Our drone's 15 kg battery is dropped in from above every few minutes, with wet gloves. A guide on each side leads it in, carries its weight and holds the lock.

The datum is on the frame rail's inner face, on the pack's centre line, at the height where the pack hangs. The pack's side stands 5.5 mm from that face. It has an upright groove, 25 mm wide, whose floor is 12 mm from the face and whose closed top rests at the datum height. The rail offers M5 bolt holes 67 and 98 mm below; its sloping top edge stays at least 44 mm below. The lock is a bought M10x1 plunger with 17 mm of thread. It works from outboard, 20 mm below the datum, into a hole in the groove's floor.

Allow for 5 g on landing. 800 a year.

The pack slides on this part all day, so I choose acetal: it is slippery when wet, and doesn't corrode. At 800 a year it is milled from plate, without a mould.

A 4.5 mm back, 60 mm wide, lies on the rail. From it a rib 24 mm wide stands out 7 mm, 6 mm of that in the groove, with 0.5 mm of play a side. The groove's closed end lands on the rib's top. A 3 mm chamfer round that top finds the groove, and leaves about 3 x 18 mm to bear on. Half the pack at 5 g is 370 N, or 7 MPa, which acetal carries.

The bolt heads sink 6.5 mm into the rib, so the pack passes over them. Above the rail the back thickens to 10 mm; with the rib that makes 17 mm, the full thread of the plunger.

The model, in build123d:

```python
"""Battery guide. x points away from the battery; the origin lies in the back's inboard face, on the ground under the drone. The brief's datum is at x = 4.5, y = 0, z = 640."""

from build123d import *

RAIL_IN = 143
BATTERY = (275, 120, 330)
GUIDE_W, GUIDE_LOW, GUIDE_TOP, GUIDE_HEAD, GUIDE_RIB, GUIDE_RIB_H, GUIDE_BOLTS, PLUNGER_Z = 60, 528, 640, 600, 24, 7, (542, 573), 620
GUIDE_LEAD = 3
GUIDE_SINK = 6.5
PLUNGER_THREAD = 17
CLEAR = {3: 3.4, 4: 4.5, 5: 5.5, 6: 6.6, 8: 8.5}
CUT = Mode.SUBTRACT


def toward(point, way, across=None):
    """A place whose z points that way."""
    return Plane(point, x_dir=across, z_dir=way).location


def bevel(place, size, length):
    """What a straight chamfer takes off an edge along the place's y, with the metal toward -x and -z."""
    return place * Solid.extrude(Face(Wire.make_polygon([(x, -length / 2, z) for x, z in ((-size - 1, 1), (1, 1), (1, -size - 1))])), (0, length, 0))


GUIDE_FACE = BATTERY[0] / 2 + 1
PLUNGER_SEAT = GUIDE_FACE - GUIDE_RIB_H + PLUNGER_THREAD

back = RAIL_IN - GUIDE_FACE
with BuildPart() as part:
    with Locations((0, 0, GUIDE_LOW)):
        Box(back, GUIDE_W, GUIDE_TOP - GUIDE_LOW, align=(Align.MIN, Align.CENTER, Align.MIN))
        Box(GUIDE_RIB_H, GUIDE_RIB, GUIDE_TOP - GUIDE_LOW, align=(Align.MAX, Align.CENTER, Align.MIN))
    with Locations((0, 0, GUIDE_HEAD)):
        Box(PLUNGER_SEAT - GUIDE_FACE, GUIDE_W, GUIDE_TOP - GUIDE_HEAD, align=(Align.MIN, Align.CENTER, Align.MIN))
    chamfer(part.edges().filter_by(Axis.X).group_by(Axis.Z)[-1].group_by(Axis.X)[0], GUIDE_LEAD)
    add(bevel(toward((-GUIDE_RIB_H, 0, GUIDE_TOP), (0, 0, 1), (-1, 0, 0)), GUIDE_LEAD, GUIDE_W), mode=CUT)
    with Locations([toward((-GUIDE_RIB_H, 0, z), (-1, 0, 0)) for z in GUIDE_BOLTS]):
        CounterBoreHole(CLEAR[5] / 2, 5, GUIDE_SINK, PLUNGER_THREAD)
    with Locations(toward((-GUIDE_RIB_H, 0, PLUNGER_Z), (-1, 0, 0))):
        Hole(5, PLUNGER_THREAD)  # M10 x 1

result = part.part
```
